- Hollow shaft in a robot's wrist neck. It takes the turn of a drive tube to a mitre gear, and a second shaft runs inside it.
- Datum: the wrist centre, where the gear axes cross. Distances count back toward the forearm.
- Outer bearings: 50 × 80 × 16, at 86 to 102 and 150 to 166.
- Mitre gear: from 26.4 to 46, bore splined module 1, 35 teeth, 25° flanks; its back must rest at 46. An M5 set screw through its hub at 41 holds it there, with its tip on the shaft behind the spline.
- Drive tube: male spline of the same size, from 207 in to 179.
- Inner shaft's bearings: 15 × 35 × 11, at 50 to 61 and 110 to 121. A 20 mm spacer leads forward from the first to 40, where the inner shaft's own mitre gear begins; its 24 mm hub runs on forward out of the hollow shaft. A circlip 35 × 1.5 holds the second bearing at 121.
- Torque up to 60 N m at 2,000 rpm, in grease.
- Yearly need: 200.

Both splines and both pairs of bearings must share one axis, so this is a single turned piece of 42CrMo4, bored from both ends and ground on its outer journals.

The inner bearings and the rear spline suit each other: a 35 mm bore fits the bearings' outer rings and is also the minor diameter of the 35-tooth spline. One bore from the rear down to 50 mm therefore serves both. The socket is shaped 24 mm deep, from 181 to 205, into a 38.5 mm undercut, 5 mm wide, where the cutter runs out; a broach can't pass, as the bore goes on at 35. In front of 50 mm the bore narrows to 27, which stops the first bearing and clears the spacer, and the inner gear's 24 mm hub by 1.5 mm all round.

Outside, a 58 mm shoulder from 102 to 150 locates both outer bearings. The mitre gear rests on a 40 mm shoulder at 46.

The weakest place is the hob's relief behind the front spline, 32 mm outside and 27 inside. At 60 N m its shear is 60,000 × 16 / 50,800 = 19 MPa, so the 2.5 mm wall is enough.

The model, in FreeCAD:

```python
"""J5 pinion shaft."""

import math
import FreeCAD as App
import Part
from FreeCAD import Vector

LEAD = 1  # lead-in of seats and spigots
CIRCLIP = {35: (37, 1.5, 1.6, 3.4)}  # DIN 472: groove, thickness, groove width, band
BEARING = {6202: (15, 35, 11), 6010: (50, 80, 16)}
SPLINE_ANGLE = 25
SPLINE_PLAY = 0.04  # off each tooth of a splined shaft


class Spline:
    """An involute spline with side fit; the shaft has a tooth on +X."""

    def __init__(self, module, teeth, run_out):
        self.module = module
        self.teeth = teeth
        self.run_out = run_out  # the relief behind it, for the hob

    @property
    def tip(self):
        return self.module * (self.teeth + 2)

    @property
    def root(self):
        return self.module * (self.teeth - 2.5)

    @property
    def relief(self):
        return math.floor(2 * self.root - 0.2) / 2

    @property
    def minor(self):
        """The hub's bore."""
        return self.module * self.teeth

    @property
    def major(self):
        return self.module * (self.teeth + 2.3)

    def flanks(self, inner, outer, play=0):
        """Three points on each flank between two diameters, anticlockwise."""
        pitch, alpha = self.module * self.teeth, math.radians(SPLINE_ANGLE)

        def half(d):
            roll = math.acos(min(1, pitch * math.cos(alpha) / d))
            return math.degrees((math.pi * self.module / 2 - play) / pitch + math.tan(alpha) - alpha - math.tan(roll) + roll)

        return [[polar(d / 2, k * 360 / self.teeth + side * half(d)) for d in (inner, (inner + outer) / 2, outer)[::-side]]
                for k in range(self.teeth) for side in (-1, 1)]

    @property
    def hub_flanks(self):
        return self.flanks(self.minor - 0.2, self.major)


J5_SPLINE = Spline(1, 35, 12)


def polar(radius, angle):
    return radius * math.cos(math.radians(angle)), radius * math.sin(math.radians(angle))


NECK_BEARINGS = (86, 150)  # where the two outer bearings start, from the wrist centre; the next line has the two inner ones
J6_PINION_BEARINGS = (50, 110)
CROSS_LIP = 27


class Mitre:
    """A straight mitre gear; its cone's apex is the origin."""

    def __init__(self, module, teeth, face, back):
        self.module = module
        self.teeth = teeth
        self.face = face
        self.back = back  # mounting distance

    @property
    def front(self):
        """The height of its front face."""
        cone = self.module * self.teeth / math.sqrt(2)
        return round((cone + 1.25 * self.module) * (1 - self.face / cone) / math.sqrt(2), 1)


J5_MITRE = Mitre(2.5, 26, 11, 46)
J5_SHAFT_END = 205
J5_SOCKET = 24


def turn(corners):
    """Revolves (diameter, height) corners about Z."""
    points = [Vector(d / 2, 0, z) for d, z in corners]
    half = Part.Face(Part.makePolygon(points + points[:1]))
    return half.revolve(Vector(0, 0, 0), Vector(0, 0, 1), 360)


def disc(d, start, end):
    return Part.makeCylinder(d / 2, end - start, Vector(0, 0, start))


def seat(shape, d, mouth, floor, lead=LEAD):
    """Bores from the face at mouth down to floor, with a lead-in."""
    return shape.cut(turn([(0, mouth), (d + 2 * lead, mouth), (d, mouth - lead), (d, floor), (0, floor)]))


def circlip_groove(shape, bore, start):
    groove, _, width, _ = CIRCLIP[bore]
    return shape.cut(disc(groove, start, start + width))


def flank_prism(flanks, start, end):
    edges = []
    for flank, following in zip(flanks, flanks[1:] + flanks[:1]):
        a, b, c = [Vector(x, y, start) for x, y in flank]
        edges.append(Part.Arc(a, b, c).toShape())
        edges.append(Part.LineSegment(c, Vector(following[0][0], following[0][1], start)).toShape())
    return Part.Face(Part.Wire(edges)).extrude(Vector(0, 0, end - start))


def hob_spline(shape, spline, start, end):
    """Cuts the gaps into a shaft that is turned to the spline's tip."""
    teeth = flank_prism(spline.flanks(spline.root, spline.tip + 0.2, SPLINE_PLAY), start, end)
    return shape.cut(disc(spline.tip + 2, start, end).cut(teeth))


def broach_spline(shape, spline, start, end):
    """Cuts the spaces into a hub that is bored to the spline's minor diameter."""
    return shape.cut(flank_prism(spline.hub_flanks, start, end))


def splined_end(spline, end, shoulder):
    """A turned shaft's corners from its splined end to the foot of the shoulder behind the relief."""
    way = math.copysign(1, end - shoulder)
    relief = shoulder + way * spline.run_out
    return [(spline.tip - 2 * spline.module, end), (spline.tip, end - way * spline.module),
            (spline.tip, relief), (spline.relief, relief), (spline.relief, shoulder)]


BEARING_FIT = 0.01  # k5, on a shaft under an inner ring
J5_SHAFT_START, SOCKET_UNDERCUT = J5_MITRE.front + 0.5, (38.5, 5)  # the shaping cutter runs out in the undercut: diameter, width

journal, width, socket = 50 + BEARING_FIT, BEARING[6010][2], J5_SHAFT_END - J5_SOCKET
shaft = turn([
    (CROSS_LIP, J5_SHAFT_START),
    *splined_end(J5_SPLINE, J5_SHAFT_START, J5_MITRE.back),
    (40, J5_MITRE.back),
    (40, J5_MITRE.back + 1),
    (48, J5_MITRE.back + 8),
    (48, NECK_BEARINGS[0] - 2),
    (journal, NECK_BEARINGS[0] - 1),
    (journal, NECK_BEARINGS[0] + width),
    (58, NECK_BEARINGS[0] + width),
    (58, NECK_BEARINGS[1]),
    (journal, NECK_BEARINGS[1]),
    (journal, NECK_BEARINGS[1] + width + 1),
    (48, NECK_BEARINGS[1] + width + 2),
    (48, J5_SHAFT_END - 0.5),
    (47, J5_SHAFT_END),
    (CROSS_LIP, J5_SHAFT_END),
])
# the seam goes to -X, where the spline has a gap
shaft = shaft.rotated(Vector(0, 0, 0), Vector(0, 0, 1), 180)
shaft = seat(shaft, BEARING[6202][1], J5_SHAFT_END, J6_PINION_BEARINGS[0], lead=2)
shaft = circlip_groove(shaft, 35, J6_PINION_BEARINGS[1] + BEARING[6202][2])
shaft = shaft.cut(disc(SOCKET_UNDERCUT[0], socket - SOCKET_UNDERCUT[1], socket))
shaft = hob_spline(shaft, J5_SPLINE, J5_SHAFT_START, J5_MITRE.back - J5_SPLINE.run_out)
shaft = broach_spline(shaft, J5_SPLINE, socket, J5_SHAFT_END)

result = shaft
Part.show(result)
```
